Four arms carry the motors of a large quadcopter, 8,000 a year. Design the straight member between the hub's clamp and the motor's block.

Measure x outward from the middle of the hub's clamp; the motor axis is at x = 315.

- Hub clamp: 18 mm bore, from x = -23.5 to 14.5.
- Motor block: 18 mm bore, from x = 256 to a stop cone at 283; the arm should end at 280.
- Both have keys at top and bottom, 5.04 mm wide, 11.8 mm long, reaching in to 7.1 mm from the axis. They are centred 10 mm from the arm's ends.

The motor lifts with 49 N, and its axis may then rise by 5 mm at most, joints included. A landing can push up there with 98 N. A caught leg twists the arm with 9.4 N m. Three wires, each 4 mm thick, must run inside. The motor must come out parallel to the hub without adjustment.

Stiffness for little mass and a free bore call for a carbon-epoxy tube, with 60% of its fibres lengthwise and the rest at ±45 and 90 degrees.

Over the free 300.5 mm, a 1 mm wall lets the motor rise by 49 x 300.5³ / (3 x 70,000 x 1,936) = 3.3 mm, which leaves 1.7 mm for the joints. A 0.5 mm wall would rise 6.0 mm and fail. A 98 N landing gives at most 208 MPa, against 600 MPa.

The tube is sawn to 303.5 mm. Keyways of 12 x 5 mm go through both walls, centred 10 mm from each end. All four are routed in one set-up, because their common plane is what sets the motor parallel to the hub. Both ends are alike, so the tube fits either way round.

Between the keys 14.2 mm stay free for a wire bundle of 8.6 mm. The bore's mouths are countersunk by 0.4 mm so that they don't cut the insulation.

The model, in CadQuery:

```python
"""Arm tube. Alike at both ends, so that it fits either way round.

Here x starts at the tube's end in the hub's clamp, which is x = -23.5 in the brief.
"""

import cadquery as cq

ROOT_INSET = 315  # from the motor axis to the middle of the root clamp
TUBE_D = 18
TUBE_WALL, TUBE_SINK = 1, 0.4  # the bore's mouths are countersunk, so that they don't cut the motor wires
TUBE_ROOT, TUBE_TIP = -23.5, -35  # the ends, from the root clamp's middle and from the motor axis
TUBE_L = ROOT_INSET - TUBE_ROOT + TUBE_TIP
KEYWAY_L, KEYWAY_W, KEYWAY_INSET = 12, 5, 10  # four keyways in one plane set the motor seat parallel to the hub

tube = (
    cq.Workplane("YZ")
    .circle(TUBE_D / 2)
    .circle(TUBE_D / 2 - TUBE_WALL)
    .extrude(TUBE_L)
    .edges("%CIRCLE")
    .edges(cq.selectors.RadiusNthSelector(0))
    .chamfer(TUBE_SINK)
)
keyways = (
    cq.Workplane("XY")
    .pushPoints([(KEYWAY_INSET, 0), (TUBE_L - KEYWAY_INSET, 0)])
    .slot2D(KEYWAY_L, KEYWAY_W)
    .extrude(TUBE_D, both=True)
)

result = tube.cut(keyways)
```
